- Supports the lower run of a pool robot's rubber track, midway between two wheels.
- Datum: the track's inner edge, measured outward along the axle; mm.
- Axle: 12 diameter, 17 above the tips of the track's lugs. The fixed socket ends at −1.7 and the retaining washer starts at 27.4.
- Two plain bushes carry it, one from each end: shank 16.08 × 6, flange 20 × 1.5, two keys 2.4 wide, 18.4 across and 5 long from the flange.
- Lugs: 12.5 pitch, tips 5.2 long, lying between 2.4 and 33.6.
- Track speed 11 m/min.
- Load: 100 N, when the full robot, 200 N, is set down on its two rollers.
- Sand and chlorinated water; no grease.
- 40,000 a year.

The axle's height gives a radius of 17 mm. Between two lug tips there is a 7.3 mm gap, into which a roller of this size dips only 0.4 mm, so the track runs quietly over it.

Socket and washer are 29.1 mm apart. Two bush flanges take 3 mm, and a hub of 25.5 mm leaves 0.6 mm of end play.

Acetal takes up hardly any water, wears well against sandy rubber and keeps a press fit for the bushes. Keyways in both ends of the hub stop them from turning.

The section is an H: a 22 mm hub, a 2.4 mm web at mid-length and a tread about 2.5 mm thick. Both halves draw away from the web, so a plain two-plate mould makes it. The tread's draft leaves a crown of 0.15 mm. All walls stay thin, which avoids sinks.

The model, in CadQuery:

```python
"""Roller."""

from math import radians, tan
import cadquery as cq

DRAFT = 0.7  # degrees, on the outside of the hub
HUB_D, HUB_L = 22, 25.5
ROLLER_R = 17
BUSH_D = 16
BUSH_L = 6
BUSH_KEYS = 18.4
BUSH_KEY_W = 2.4


def lean(height, angle=DRAFT):
    return abs(height) * tan(radians(angle))


def turned(corners):
    """A polygon of (r, z), turned about z."""
    return cq.Workplane("XZ").polyline(corners).close().revolve(360, (0, 0, 0), (0, 1, 0))


def keyways(z0, z1):
    """The slots for a bush's two keys."""
    return cq.Workplane("XY", origin=(0, 0, z0)).box(BUSH_KEYS + 0.4, BUSH_KEY_W + 0.2, z1 - z0, centered=(True, True, False))


def hub(parting):
    """The hub of a wheel or roller, with a bush seat at each end."""
    r, seat = HUB_D / 2, BUSH_D / 2
    return turned([(seat + 0.4, 0), (r - lean(parting), 0), (r, parting), (r - lean(HUB_L - parting), HUB_L), (seat + 0.4, HUB_L), (seat, HUB_L - 0.4), (seat, HUB_L - BUSH_L),
                   (seat - 0.2, HUB_L / 2), (seat, BUSH_L), (seat, 0.4)])


r, middle = ROLLER_R, HUB_L / 2
rim = turned([(HUB_D / 2 - 1, middle - 1.2), (r - 2.6, middle - 1.2), (r - 2.4, 2), (r - 0.15, 2), (r, middle), (r - 0.15, HUB_L - 2), (r - 2.4, HUB_L - 2), (r - 2.6, middle + 1.2), (HUB_D / 2 - 1, middle + 1.2)])
roller = (
    hub(middle)
    .union(rim)
    .cut(keyways(-1, BUSH_L - 0.5))
    .cut(keyways(HUB_L - BUSH_L + 0.5, HUB_L + 1))
)

result = roller
```
